Where a robot's arm leaves its torso, the cast shoulder, 116 mm in diameter there, turns inside a 122 mm hole in a 3 mm ABS shell. The routed edge of that hole shows, and the gap is wide enough to let things drop in. Design what finishes the opening. The shell's face leans 1.5° to the arm's axis, and the shoulder turns ±178° and must never touch. There is no load and the hall is dry. With two per robot, 120 are needed a year.

A flat ring does everything asked here. It is laser-cut from 1.5 mm black ABS sheet, the shell's own plastic, so the two bond well and no tool is needed.

The inside diameter is 119 mm. That covers the routed edge by 1.5 mm all round and leaves 1.5 mm to the turning shoulder, half of the open gap. The lean of 1.5° doesn't matter at that clearance, because it narrows the ring's opening by less than a tenth of a millimetre.

At 134 mm outside, the ring has 6 mm of width to be glued on beyond the hole. It has no holes or marks, so it fits either shoulder and any way round.

The model, in FreeCAD:

```python
"""Shoulder trim."""

import FreeCAD as App
import Part
from FreeCAD import Vector

TRIM_D = (119, 134)
TRIM_T = 1.5

outer = Part.makeCylinder(TRIM_D[1] / 2, TRIM_T)
inner = Part.makeCylinder(TRIM_D[0] / 2, TRIM_T)

result = outer.cut(inner)
Part.show(result)
```
